Behind the brake of a robot joint sit a spinning magnet ring and a small encoder board. They need a cover against dust and loose cables. Datum: the brake's rear face, 163 mm across; angles seen from the joint's output.
- Fixing: three M3 threads on a 151 mm circle at 108°, 220° and 332°, each in a radial slot 5.1 mm wide and 1.2 mm deep that centres the cover.
- The spinning parts are 76 mm across and reach 9 mm from the datum.
- A bush, 44.92 mm across, is bonded in the middle, its flange seated 10 mm from the datum.
- Board at 40°: its outer face is at 3.6 mm. Its socket, 46.5 mm from the axis, is reached through a foam gasket with a 13 x 5.4 mm opening, squeezed to 1 mm.
- Leads 6 mm and 3 mm thick leave the brake at 138° and 166°, 62.5 mm from the axis, and stay outside.
- Warm, electrical surroundings.
- 1,000 a year.

Glass-filled PBT in a flame-retardant grade is stiff, insulates and suits the warmth beside a motor. At this number the many pockets are best moulded in one shot.

The cap is a shallow dish, 11.5 mm deep with a 1.5 mm wall, which leaves 1 mm over the spinning parts. Its sides lean in by about 1.7° to leave the mould.

Six bays cut into the rim keep everything else out of the encoder's room. Three hold the screw ears, 2 mm thick. Two let the leads pass outside. The sixth drops to a floor just over the board, with a 13 x 5.4 mm window for the socket; the foam closes the gap beneath it.

Under each ear a 5 mm collar, 1 mm high, enters its radial slot. The plastic grows more than the steel brake, but the slots let it grow outward evenly, so the 45 mm hole for the bush stays on the axis.

The part in FreeCAD (millimetres):

```python
"""Large encoder cap. The solid stands with z = 0 on the brake's rear face and +z away from the brake, so an angle t seen from the output lies at 180 - t."""

import math
import FreeCAD as App
import Part
from FreeCAD import Vector

CLEAR = {2.5: 2.7, 3: 3.4, 4: 4.5, 5: 5.5, 6: 6.6, 8: 9}

CAP_DEPTH = 11.5
CAP_WALL = 1.5
CAP_EAR = 2
CAP_COLLAR = (5, 1)
BUSH_WALL = 1.5
CAP_ANGLES = (108, 220, 332)
BOARD_ANGLE, MOTOR_LEAD_ANGLE, BRAKE_LEAD_ANGLE, BRAKE_LEAD_D = 40, 138, 166, 3
BOARD_T, BOARD_POST, BOARD_GAP = 1.6, 2, 1.5
BOARD_SOCKET = (0, 14.5)
SOCKET_WINDOW = (13, 5.4)
SOCKET_BAY = 22
FOAM_SQUEEZED = 1


class LARGE:
    lead_d = 6
    body = 164
    tube = 42
    hub_seat = 55
    stator = 140
    coil = 8
    brake_circle = 151
    hub_d = hub_seat + 6
    lead_r = stator / 2 - coil + 0.5


ORIGIN, UP = Vector(0, 0, 0), Vector(0, 0, 1)


def polar(d, angles):
    return [(d / 2 * math.cos(math.radians(t)), d / 2 * math.sin(math.radians(t))) for t in angles]


def rounded_rectangle(x, length, width, radius, z):
    """Wire that starts at x, centred on the x axis, at height z."""
    left, right, side = x + radius, x + length - radius, width / 2 - radius
    centres = [(right, side), (left, side), (left, -side), (right, -side)]
    arcs = [Part.makeCircle(radius, Vector(cx, cy, z), UP, 90 * i, 90 * i + 90) for i, (cx, cy) in enumerate(centres)]
    edges = []
    for arc, following in zip(arcs, arcs[1:] + arcs[:1]):
        edges += [arc, Part.makeLine(arc.Vertexes[-1].Point, following.Vertexes[0].Point)]
    return Part.Wire(edges)


def cap_screws(a):
    return [(-x, y) for x, y in polar(a.brake_circle, CAP_ANGLES)]


def cap_bays(a):
    """Angle, inner radius, width and floor of the bays that leave the screws, the leads and the board's socket outside the encoder's room."""
    ears = [(angle, a.brake_circle / 2 - 3.25, 6.5, CAP_EAR) for angle in CAP_ANGLES]
    leads = [(angle, a.lead_r - d / 2 - 1.5, d + 4, 0) for angle, d in ((MOTOR_LEAD_ANGLE, a.lead_d), (BRAKE_LEAD_ANGLE, BRAKE_LEAD_D))]
    socket = a.hub_d / 2 + BOARD_GAP + BOARD_SOCKET[1] - SOCKET_WINDOW[1] / 2 - 0.5
    return [*ears, *leads, (BOARD_ANGLE, socket, SOCKET_BAY, BOARD_POST + BOARD_T + FOAM_SQUEEZED + CAP_EAR)]


def cap_body(a, wall=0):
    """The encoder cap's outer body, or with 'wall' the room in it."""
    radius, depth = a.body / 2 - 0.5 - wall, CAP_DEPTH - wall
    body = Part.makeCone(radius, radius - 0.03 * depth, depth)
    body = body.makeFillet(2.2 - wall, [e for e in body.Edges if e.CenterOfMass.z > depth - 0.01])
    height = CAP_DEPTH + 1
    draft = height * math.tan(math.radians(1.5))
    for angle, inner, width, floor in cap_bays(a):
        x, w, r = inner - wall, width + 2 * wall, 3 + wall
        z = max(floor - CAP_EAR, 0) if wall else floor
        bottom = rounded_rectangle(x, 60, w, r, z)
        top = rounded_rectangle(x - draft, 60 + 2 * draft, w + 2 * draft, r + draft, z + height)
        bay = Part.makeLoft([bottom, top], True, True)
        bay.rotate(ORIGIN, UP, 180 - angle)
        body = body.cut(bay)
    if not wall:
        # collars centre the cap on the brake
        collars = [Part.makeCylinder(CAP_COLLAR[0] / 2, CAP_COLLAR[1], Vector(x, y, -CAP_COLLAR[1])) for x, y in cap_screws(a)]
        body = body.multiFuse(collars)
    return body.removeSplitter()


def cap_openings(a):
    """Holes for the bush and the screws, and the window for the board's socket."""
    across, radial = SOCKET_WINDOW
    inner = a.hub_d / 2 + BOARD_GAP + BOARD_SOCKET[1] - radial / 2
    window = Part.Face(rounded_rectangle(inner, radial, across, 0.5, BOARD_POST)).extrude(Vector(0, 0, CAP_DEPTH))
    window.rotate(ORIGIN, UP, 180 - BOARD_ANGLE)
    bush = Part.makeCylinder(a.tube / 2 + BUSH_WALL, CAP_DEPTH)
    screws = [Part.makeCylinder(CLEAR[3] / 2, 2 * CAP_EAR, Vector(x, y, -CAP_EAR)) for x, y in cap_screws(a)]
    return [window, bush, *screws]


a = LARGE

cap = cap_body(a).cut(cap_body(a, CAP_WALL))
for opening in cap_openings(a):
    cap = cap.cut(opening)

result = cap.removeSplitter()
Part.show(result)
```
